The motor of a spraying drone stands on a round carbon arm, 40 mm outside with a 1.5 mm wall. Your piece goes between the two, 1,600 a year.

Origin: arm axis under the rotor; x outward, z up. The motor's flat underside is at z 31. It has four M4 threads at x ±24, y ±24.5 and two holes for 3 mm dowels at x ±27, y 0. The screws come from a lower clamp half that grips the tube from below; leave half a millimetre on your side of z = 0 so that the clamp can close. A speed controller's ears, 58.2 mm apart inside, are held on the flanks by M3 screws at x -31, z 7.

The rotor lifts with up to 225 N and twists with 9 N m about z. The motor must not turn or creep along the tube. Sprayed and washed daily.

The section is the same all along the arm, a block with a half-round seat. So I extrude it in 6061-T6, saw it to 72 mm, drill it in a jig and anodise it.

It is 58 mm wide, which fits between the controller's ears and leaves 2.25 mm of metal on both sides of each 4.5 mm clamp hole just above the split. The long screws run through into the motor, so one set holds motor and tube. Thrust adds only 56 N a screw.

Friction alone shouldn't hold a smooth carbon tube. M3 threads through both flanks at x -31 and x 15 let four screws enter the tube's wall and key it; two of them also hold the controller.

The motor's twist goes into the two dowels: 9 N m over 54 mm is 167 N each. Their holes are 6 mm deep in the 11 mm over the tube, so they don't break through.

The model, in CadQuery:

```python
"""Motor saddle."""

import cadquery as cq

BOTH = (-1, 1)
CLEAR = {3: 3.4, 4: 4.5, 5: 5.5, 6: 6.6, 8: 9}  # ISO 273 clearance holes
DOWEL_D = 3
DOWEL_HOLE = 6
TUBE_D = 40
SADDLE_L, SADDLE_W, SADDLE_TOP, CLAMP_GAP = 72, 58, 31, 1
CLAMP_SCREWS = [(sx * 24, sy * 24.5) for sx in BOTH for sy in BOTH]
KEY_SCREW_X = (-31, 15)
KEY_SCREW_Z = 7
MOTOR_DOWEL_X = 27

MOTOR_DOWELS = [(s * MOTOR_DOWEL_X, 0) for s in BOTH]

tube = cq.Workplane("YZ").circle(TUBE_D / 2).extrude(SADDLE_L, both=True)
key_screws = (
    cq.Workplane("XZ")
    .pushPoints([(x, KEY_SCREW_Z) for x in KEY_SCREW_X])
    .circle(3 / 2)
    .extrude(SADDLE_W, both=True)
)

saddle = (
    cq.Workplane("XY", origin=(0, 0, CLAMP_GAP / 2))
    .box(SADDLE_L, SADDLE_W, SADDLE_TOP - CLAMP_GAP / 2, centered=(True, True, False))
    .edges("|X")
    .fillet(1)
    .cut(tube)
    .cut(key_screws)
    .copyWorkplane(cq.Workplane("XY", origin=(0, 0, SADDLE_TOP)))
    .pushPoints(CLAMP_SCREWS)
    .hole(CLEAR[4])
    .pushPoints(MOTOR_DOWELS)
    .hole(DOWEL_D, DOWEL_HOLE)
)

result = saddle
```
